Inside a humanoid's head, one part holds the face display, the camera and the outer shell on the neck.

- Datum: the top of the head's base on the neck axis; x sideways, y back, z up.
- Base: M3 threads at x = ±16, y = -14 and 19.
- Shell: four bosses end at y = -28, with M3 threads at (x, z) = (±96, 81) and (±68, 161).
- Display, in front on 30 mm M3 standoffs: (±64, 47) and (±64, 99). Its leads arrive from behind near x = 0, z = 73.
- Camera, in front on 15 mm spacers: M3 screws from behind at (±40, 125); lead at x = 0.
- A brace stands behind, 62 mm wide, with sides that run back past the base, 58 mm apart inside. It has M3 clearance holes at x = ±21, z = 25, 91 and 149. It takes the bending from a blow.
- Display and camera weigh 173 g together.
- 12 robots a year, one in each.

All the face's fixings lie in one upright plane and the neck's in a level one, so a single bent sheet does the job. It is laser cut from 3 mm 5052, which takes a 3 mm inner bend without cracking; 6061-T6 would be likely to crack there.

The front face stands at y = -28, against the shell's bosses. The foot is 57 mm wide, to fit between the brace's sides, and runs back to y = 24 over the base's four threads. Above it the sheet widens to 208 mm to reach the lower bosses, and ends 169 mm up, just over the top ones.

Standoffs and brace screw into threads cut straight in the sheet. At 3 mm that is six turns of M3, enough for these light parts. Shell and camera screws pass through from behind, so they are reached with the back of the head off.

Six windows save weight. The two in the middle also let the leads through to display and camera. The strips left between them carry the brace's screws.

The part in CadQuery (millimetres):

```python
"""Head mast. z counts from the robot's hip axis: the brief's datum, the top of the head's base, lies at z = 499."""

import cadquery as cq

NECK_Z = 451


def both(half):
    """An outline's right half and its mirror image."""
    return [*half, *[(-p[0], *p[1:]) for p in reversed(half) if p[0]]]


def span(u0, u1, v0, v1):
    return [(u0, v0), (u1, v0), (u1, v1), (u0, v1)]


CLEARANCE = 3.4  # M3
MAST_Y = -28
MAST_THICK = 3
MAST_BOSS_SCREWS = [(-96, 580), (96, 580), (-68, 660), (68, 660)]

NECK_YOKE_REACH = 42
HEAD_BASE_Z = (NECK_Z + NECK_YOKE_REACH, 499)
HEAD_BASE_Y = (MAST_Y - 2, 24)
MAST_FOOT_SCREWS = [(x, y) for x in (-16, 16) for y in (-14, 19)]
MAST_BEND, MAST_TOP, MAST_FOOT_HALF = 3, 668, 28.5
SPINE_SCREWS = [(x, z) for x in (-21, 21) for z in (524, 590, 648)]
DISPLAY_HOLES = [(x, y) for x in (-64, 64) for y in (-26, 26)]
DISPLAY_Z = 572
CAMERA_Z = 624
CAMERA_SCREWS = [(x, CAMERA_Z) for x in (-40, 40)]
# corners (x, z, radius)
MAST_OUTLINE = both([
    (30, MAST_TOP - 12, 20), (56, MAST_TOP, 10), (76, MAST_TOP, 8),
    (78, 640, 20), (104, 590, 8), (104, 568, 8), (70, 536, 20),
    (MAST_FOOT_HALF, 518, 10), (MAST_FOOT_HALF, HEAD_BASE_Z[1] + 6, 0),
])
MAST_WINDOWS = [
    span(-15.5, 15.5, 532, 584),
    span(-15.5, 15.5, 606, 640),
    *[
        [(way * x, z) for x, z in corners]
        for way in (1, -1)
        for corners in (
            [(29, 533), (56, 548), (56, 555), (74, 555), (86, 574), (29, 574)],
            [(29, 594), (57, 594), (57, 605), (74, 605), (68, 640), (48, 640), (48, 615), (29, 615)],
        )
    ],
]


def plate(corners):
    """A piece of the upright sheet inside corners (x, z)."""
    return cq.Workplane("XZ", origin=(0, MAST_Y, 0)).polyline(corners).close().extrude(-MAST_THICK)


# the upright sheet
mast = plate([(x, z) for x, z, _ in MAST_OUTLINE])
for x, z, radius in MAST_OUTLINE:
    if radius:
        corner = cq.selectors.NearestToPointSelector((x, MAST_Y + MAST_THICK / 2, z))
        mast = mast.edges("|Y").edges(corner).fillet(radius)
for corners in MAST_WINDOWS:
    mast = mast.cut(plate(corners).edges("|Y").fillet(4))

# the bent foot
outside = MAST_BEND + MAST_THICK
foot = (
    cq.Workplane("YZ")
    .moveTo(MAST_Y, HEAD_BASE_Z[1] + outside + 1)
    .lineTo(MAST_Y, HEAD_BASE_Z[1] + outside)
    .tangentArcPoint((outside, -outside))
    .lineTo(HEAD_BASE_Y[1], HEAD_BASE_Z[1])
    .lineTo(HEAD_BASE_Y[1], HEAD_BASE_Z[1] + MAST_THICK)
    .lineTo(MAST_Y + outside, HEAD_BASE_Z[1] + MAST_THICK)
    .tangentArcPoint((-MAST_BEND, MAST_BEND))
    .lineTo(MAST_Y + MAST_THICK, HEAD_BASE_Z[1] + outside + 1)
    .close()
    .extrude(MAST_FOOT_HALF, both=True)
)
mast = mast.union(foot)

# screw holes
front = cq.Workplane("XZ", origin=(0, MAST_Y, 0))
mast = (
    mast.copyWorkplane(front)
    .pushPoints([(x, DISPLAY_Z + z) for x, z in DISPLAY_HOLES] + SPINE_SCREWS)
    .circle(3 / 2)
    .cutBlind(-MAST_THICK)
    .copyWorkplane(front)
    .pushPoints(MAST_BOSS_SCREWS + CAMERA_SCREWS)
    .circle(CLEARANCE / 2)
    .cutBlind(-MAST_THICK)
    .copyWorkplane(cq.Workplane("XY", origin=(0, 0, HEAD_BASE_Z[1])))
    .pushPoints(MAST_FOOT_SCREWS)
    .circle(CLEARANCE / 2)
    .cutBlind(MAST_THICK)
)

result = mast
```
